Each robot has two spring balancers, and each balancer ends in an eye that swings on a fixed pin. Design that eye.

Take the pin's centre as datum, with x along the balancer. The pin carries a maintenance-free spherical plain bearing, 60 x 90 mm, with an outer ring 36 mm wide and an inner ring 44 mm wide, both centred on the datum. A 50.8 mm round rod starts at x = 100 and runs away from the pin. An M20 stud stands in the rod's end, and the rod is tightened down on it to 100 kN. When the balancer is shortest, its cylinder comes down to x = 138.

Along the pin, the bearing's inner ring is held between an 80 mm shoulder on the frame's side and a cap's 70 mm spigot on the other. Past the shoulder come the pin's 96 mm collar, 34 mm from the datum, and the frame's 124 mm wide boss, at 40 mm. Past the spigot comes the cap's 112 mm flange, at 32 mm. The same eye serves both balancers, so either of its faces may be toward the frame.

The pull swings between 2 and 27 kN as the arm moves. Coolant mist reaches the eye. With two per robot, we need 600 a year.

The eye has to hold a bearing ring at one end and a rod, square and tight, at the other. I sand-cast it in steel with a core in the eye. Milled from a block, about two thirds of the metal would end as chips, and 600 a year carry a pattern easily.

The bearing is pressed in from one face against a shoulder bored to 84 mm, which centres its ring in the 60 mm wide eye. That bore clears the pin's 80 mm shoulder by 2 mm all round, and the eye's faces stand 4 mm off the collar and 2 mm off the cap's flange. About 20 mm of steel stands round the ring, so 27 kN stresses it to only some 12 MPa.

A round boss grows from the neck to about 132 mm and is faced at x = 130, which leaves 8 mm to the cylinder. The rod sits 30 mm deep in a socket of 50.9 mm and bears on its floor. The stud's thread is 35 mm deep below that. With its tapping run-out and drill point it stops about 7 mm short of the bearing's bore.

The model, in FreeCAD:

```python
"""Balancer eye."""

import math

import FreeCAD as App
import Part
from FreeCAD import Vector

NEAR, FAR, REAR = Vector(0, -1, 0), Vector(0, 1, 0), Vector(1, 0, 0)
SIDES = (NEAR, FAR)
ORIGIN = Vector(0, 0, 0)

STOCK = 3  # on every machined face of a casting
DRAFT = 3
LEAD = 1  # lead-in chamfers
PITCH = 2.5  # M20
SEAT_GRIP = 0.03  # the seats of outer rings are N7
EYE_BEARING_OUTER = 90  # maintenance-free spherical plain bearing GE 60 UK-2RS, PTFE fabric, 60 x 90 x 44
EYE_HALF = 30
PULL_ROD_D = 50.8
PULL_ROD_FROM = 100
SOCKET_TOP = 130
EYE_SHELL, EYE_SHOULDER = 36, 84


def belt(y, inset=0):
    """The outline of a belt laid round the eye and the root of the socket, drawn in by inset."""
    x, ra, rb = 60, 65 - inset, 48 - inset
    lean = (ra - rb) / x
    rise = math.sqrt(1 - lean * lean)
    a_low, a_high = Vector(ra * lean, y, -ra * rise), Vector(ra * lean, y, ra * rise)
    b_low, b_high = Vector(x + rb * lean, y, -rb * rise), Vector(x + rb * lean, y, rb * rise)
    return Part.Wire([
        Part.Arc(a_high, Vector(-ra, y, 0), a_low).toShape(),
        Part.LineSegment(a_low, b_low).toShape(),
        Part.Arc(b_low, Vector(x + rb, y, 0), b_high).toShape(),
        Part.LineSegment(b_high, a_high).toShape(),
    ])


def slab(height, edge):
    """The belt that stands on y = 0 and rises along y, with draft and a rounded top edge."""
    taper = math.tan(math.radians(DRAFT))
    block = Part.makeLoft([belt(0), belt(height, height * taper)], True, True)
    return block.makeFillet(edge, [e for e in block.Edges if e.CenterOfMass.y > height - 0.01])


def spun(profile, at, way):
    """A body of revolution from (radius, z) corners, placed at a point with its z along way."""
    points = [Vector(r, 0, z) for r, z in profile]
    body = Part.Face(Part.makePolygon(points + points[:1])).revolve(ORIGIN, Vector(0, 0, 1), 360)
    return body.transformed(App.Placement(at, App.Rotation(Vector(0, 0, 1), way)).toMatrix())


def bore(at, way, d, depth, lead=0):
    """What the mill takes away for a bore."""
    r = d / 2
    mouth = [(r, -lead), (r + lead + 0.5, 0.5)] if lead else [(r, 0.5)]
    return spun([(0, -depth), (r, -depth), *mouth, (0, 0.5)], at, way)


def facing(at, way, d):
    """What the mill takes away for a face."""
    return Part.makeCylinder(d / 2, 4 * STOCK, at, way)


def tapped_hole(at, way, d, depth):
    """A blind thread has three pitches of tap drill and the drill's point under it."""
    r, core, deep = d / 2, (d - PITCH) / 2, depth + 3 * PITCH
    return spun([(0, 1), (r, 1), (r, -depth), (core, -depth), (core, -deep), (0, -deep - 0.6 * core)], at, way)


# A drafted body that is parted at y = 0
half = slab(EYE_HALF - 2, 5)
boss_height = EYE_HALF + STOCK
boss_top = 60 - boss_height * math.tan(math.radians(DRAFT))
bosses = [Part.makeCone(60, boss_top, boss_height, ORIGIN, side) for side in SIDES]
barrel = spun([(0, 66), (20, 66), (52, 76), (59, 84), (66, SOCKET_TOP + STOCK), (10, SOCKET_TOP + STOCK + 2), (0, SOCKET_TOP + STOCK + 2)], ORIGIN, REAR)
skin = half.multiFuse([half.mirror(ORIGIN, FAR), *bosses, barrel]).removeSplitter()

seats = [
    # EYE FACES
    *[facing(side * EYE_HALF, side, 124) for side in SIDES],
    # SHOULDER BORE
    bore(NEAR * EYE_HALF, NEAR, EYE_SHOULDER, EYE_HALF - EYE_SHELL / 2 + STOCK + 1),
    # BEARING SEAT
    bore(FAR * EYE_HALF, FAR, EYE_BEARING_OUTER - SEAT_GRIP, EYE_HALF + EYE_SHELL / 2, LEAD),
    # SOCKET FACE
    facing(REAR * SOCKET_TOP, REAR, 140),
    # ROD SOCKET
    bore(REAR * SOCKET_TOP, REAR, PULL_ROD_D + 0.1, SOCKET_TOP - PULL_ROD_FROM, LEAD),
]
stud = tapped_hole(REAR * PULL_ROD_FROM, REAR, 20, 35)

eye = skin
for tool in [*seats, stud]:
    eye = eye.cut(tool)

result = eye.removeSplitter()
Part.show(result)
```
